A flow sensor's 0.8 mm tube, of 316L, has to be joined gas-tight to a block that carries nitrogen at up to 10 bar, and this plate makes that joint and carries the sensor's housing. From the plate's centre, the tube's legs come down at x ±10 and open at the underside, where the block has O-rings 3 x 1.5 in pockets 6.1 wide and 1.15 deep, and M3 threads at (±10, ±8.5). The housing stands on top, held by two M2.5 screws at (±3.5, 8.5) that reach 3 mm below its ledge; neighbours leave 31 x 23.5 mm, and 3,000 plates are needed a year.

The plate must weld to a 316L tube and touch the gas, so it is 316L too. A plain 29 x 23 mm outline is laser-cut from 4 mm plate, then drilled and tapped in a jig.

The underside is ground, because it is the sealing face of both O-rings; this brings the thickness to 3.9 mm. The plate seats metal to metal on the block, and the pocket depth then sets the squeeze at 0.35 / 1.5 = 23%.

The tube holes are 0.85 mm, a close fit, so the leg ends can sit flush and be laser-welded from below. At 10 bar each pocket lifts the plate with 29 N between screws 17 mm apart, which bends it with about 4 MPa. The 3.9 mm also gives the housing screws their full 3 mm of thread.

CAD program (build123d, mm):

```python
"""Sensor foot."""

from build123d import *

CLEAR = {2.5: 2.7, 3: 3.4}  # clearance holes
SCREW_M = 3
BRAZE_GAP = 0.05
FOOT_L, FOOT_W, FOOT_T = 29, 23, 3.9  # ground from 4 plate
FOOT_SCREWS = [(x, y) for y in (-8.5, 8.5) for x in (-10, 10)]
CAP_D = 0.8
CAP_SPAN = 20
LEGS = [(-CAP_SPAN / 2, 0), (CAP_SPAN / 2, 0)]
CLAMP_M = 2.5
LEDGE_SCREWS = [(-3.5, 8.5), (3.5, 8.5)]
UP = (Align.CENTER, Align.CENTER, Align.MIN)

with BuildPart() as foot:
    Box(FOOT_L, FOOT_W, FOOT_T, align=UP)
    with Locations(*LEGS):
        Hole((CAP_D + BRAZE_GAP) / 2)
    with Locations(*FOOT_SCREWS):
        Hole(CLEAR[SCREW_M] / 2)
    with Locations(*LEDGE_SCREWS):
        Hole(CLAMP_M / 2)

result = foot.part
```
